A small sensor hangs under a steel shelf at the front corner of a patrol robot. Two upright webs tie the shelf to two mounting ears on the hull. The bracket needs a cover on top.

Datum: the hull's vertical corner edge, with x running outward along the 45 degree diagonal, y across it, and heights above the floor.
- The ears' outer faces meet at x = 8.5 and run back at 45 degrees to either side; their tops are at 724 mm.
- The shelf's top is at 677 mm. Its round nose, of 37 mm radius, ends at x = 89.
- The webs' outer faces stand at y = 43 each way at x = -27, and at 32 at x = 53. Their upper edges will be cut to suit the cover.
- Three M3 screws hold the sensor, at x = 68, y = 19 each way, and x = 77, y = 0. They are driven from above.
- The bracket takes knocks of 1,000 N from ahead.
- Nothing may lie on it or collect in it. Six a year.

The cover should do more than shed rain: welded along both webs, it turns the bracket into a closed box, which resists twisting when a knock lands off centre. I use 3 mm S235, laser-cut: a sheet folded once, and a flat front plate welded under its front edge.

A sheet that starts level with the ears' tops and slopes only from x = 20 would be simpler, but its level strip would be 11 mm deep on the centreline and 47 at the sides, room enough for things to lie on. So the sheet has two faces that each fall at 40 degrees, square to an ear, from that ear's top edge: too steep for things to be left on them. They meet in a fold on the centreline, a round ridge that falls at 31 degrees and sheds to both sides.

Seen from above, the sheet's rear is cut to a right-angled V round the ears. Its lower edge fits them with a gap of 0.05 mm; its upper edge, cut square to the slope, stays 2 mm off. Weld fills this groove and the 6 mm relief hole at the fold's rear end, and is ground flush, so that nothing collects there.

The front plate stands on the shelf at x = 48 and is welded to it, so all three sensor screws stay outside in the open, and the sensor can be changed with the bracket in place. The plate is 65 mm wide, and 20.5 high in the middle but only 1 at its ends, too low there to be folded from the faces. Its peak is ground down by 1 mm before welding, to clear the round inside of the fold. The sides taper with the webs, from 87 mm wide at the ears to 65 at the front, and end flush with them.

I ask the webs' designer to cut their upper edges straight, from 721 mm at the ears to 680 at x = 45, and to end the webs there, behind the plate.

The shelf's nose still misses the brief: ahead of the cover it is level and open, 41 mm deep. A plastic cone must cover it, 74 mm across and 31 high, so that it also falls at 40 degrees. Its back is cut to fit the plate and the two faces, and its underside is hollowed over the screw heads. It is stuck on with sealant once the screws are tight, and cut free when the sensor is changed.

The model, in CadQuery:

```python
"""Guard roof."""

from math import cos, hypot, radians, sin, sqrt, tan
import cadquery as cq

SHEET, SEAM = 3, 0.1  # armour and shell; root gap of a weld seam
BEND_R = 4  # inside bend radius
FIELD_TOP = 677
EAR_T = 6
EAR_ZS = (686, 724)
WEB_ROOT = 44
WEB_NOSE = (53, 32)
ROOF_LEAN, ROOF_NOSE, RELIEF_D = 40, 48, 6  # fall of both faces, x of the front plate, hole at the fold's rear end

EAR_CORNER = EAR_T * 2**0.5
WEB_SLOPE = (WEB_ROOT - WEB_NOSE[1]) / (WEB_NOSE[0] - EAR_CORNER + WEB_ROOT)


def on_web(x):
    return WEB_NOSE[1] + (WEB_NOSE[0] - x) * WEB_SLOPE


def on_roof(x, y):
    """A point of the face on the +y side, which falls square to its ear from the ear's top edge."""
    return cq.Vector(x, y, EAR_ZS[1] - (x + y - EAR_CORNER) / 2**0.5 * tan(radians(ROOF_LEAN)))


lean = radians(ROOF_LEAN)
normal = cq.Vector(sin(lean) / sqrt(2), sin(lean) / sqrt(2), cos(lean))
side = on_web(ROOF_NOSE)

# One face of the roof, from the bend to the web; its rear edge is cut back to stand on the ear
outer_r = BEND_R + SHEET
bend_y = outer_r * normal.y
rear = EAR_CORNER + sqrt(2) * (SHEET * sin(lean) + SEAM / 2)  # x + y along the rear edge
web_x = (rear - on_web(0)) / (1 - WEB_SLOPE)
bend_start, bend_end = on_roof(rear - bend_y, bend_y), on_roof(ROOF_NOSE, bend_y)
corners = [bend_start, on_roof(web_x, on_web(web_x)), on_roof(ROOF_NOSE, side), bend_end]
face = cq.Workplane(
    obj=cq.Solid.extrudeLinear(cq.Wire.makePolygon(corners, close=True), [], normal * -SHEET)
)

# The bend between both faces, drawn square to the fold
s, c = normal.y, hypot(normal.x, normal.z)
along = bend_end - bend_start
bend = (
    cq.Workplane(cq.Plane(origin=bend_start - normal * outer_r, xDir=(0, 1, 0), normal=along))
    .moveTo(outer_r * s, outer_r * c)
    .threePointArc((0, outer_r), (-outer_r * s, outer_r * c))
    .lineTo(-BEND_R * s, BEND_R * c)
    .threePointArc((0, BEND_R), (BEND_R * s, BEND_R * c))
    .close()
    .extrude(along.Length)
)

# keeps the fold's end off the ears' corner; weld fills it
relief = (
    cq.Workplane("XY", origin=(EAR_CORNER, 0, EAR_ZS[1]))
    .circle(RELIEF_D / 2)
    .extrude(10, both=True)
)

# The front plate is cut on its own and welded on; it is drawn as one with the sheet
brow = on_roof(ROOF_NOSE, side).z - SHEET  # the front plate's top edges touch the sheet from below
peak = on_roof(ROOF_NOSE, 0).z - SHEET
foot = FIELD_TOP + SEAM / 2
front = (
    cq.Workplane("YZ", origin=(ROOF_NOSE, 0, 0))
    .polyline([(side, brow), (side, foot), (-side, foot), (-side, brow), (0, peak)])
    .close()
    .extrude(-SHEET)
)

result = face.union(bend).union(face.mirror("XZ")).cut(relief).union(front)
```
